A steriliser's lid hangs on the end of its closing screw. This part holds the screw's end in the lid, so that the screw can lift it, and carries the pin that keeps the lid from turning. Heights are from the top face of the lid's boss.

- Boss: 120 mm across. A 90 mm recess holds a loose disc, so only the ring outside it can support or hold this part.
- Screw: a hexagonal collar, 32 mm across flats, lies 0.2 mm below the boss's face. The thread above it is 28 mm in diameter, and this part is fitted over it from above. It must come off for service.
- Guide pin: 10 mm diameter, upright, 72 mm from the screw's axis.
- A fixed nut with a 48 mm flange lies at 25 mm. The lid must rise 20 mm before it is stopped there.
- Loads: the lid's weight, about 90 N; on the pin, from collar friction, 5,000 x 0.1 x 12 / 72 = 83 N.
- Warm, damp air.
- 2,000 a year.

Everything here lies in one plane, so a flat plate is enough. I laser cut it from 5 mm stainless 304. That thickness uses all the height there is: 25 mm to the nut, less 20 mm of lift.

The middle hole is 28.5 mm. It just passes over the screw's thread, yet still covers the collar by 1.75 mm at its flats and more at its corners. At the top of the travel the nut's flange lands on the plate directly above the collar, so a hard turn of the wheel squeezes the plate there instead of bending it.

The plate is a 118 mm disc with a rounded tongue, 28 mm wide, that reaches out to the guide pin. The pin's 10 mm hole is drilled after cutting, for a truer fit than a laser gives, and the pin is welded in.

Three M6 screws hold the plate, so it can be taken off. They stand at 51 mm radius, on the ring outside the recess, and the tongue lies midway between two of them.

CAD program (build123d, mm):

```python
"""Keeper plate."""

from math import cos, radians, sin
from build123d import *

CUT = Mode.SUBTRACT
BOSS_D = 120
BOSS_SCREW_R = 51
KEEPER_T = 5
GUIDE_AT = 72
GUIDE_D = 10
BOSS_SCREWS = [(BOSS_SCREW_R * cos(radians(a)), BOSS_SCREW_R * sin(radians(a))) for a in (60, 180, 300)]
SCREW_D = 28

with BuildPart() as plate:
    with BuildSketch():
        Circle(BOSS_D / 2 - 1)
        with Locations((GUIDE_AT / 2, 0)):
            SlotCenterToCenter(GUIDE_AT, 28)
        Circle(SCREW_D / 2 + 0.25, mode=CUT)
        with Locations(*BOSS_SCREWS):
            Circle(3.3, mode=CUT)
    extrude(amount=KEEPER_T)
    with Locations((GUIDE_AT, 0)):
        Hole(GUIDE_D / 2)

result = plate.part
```
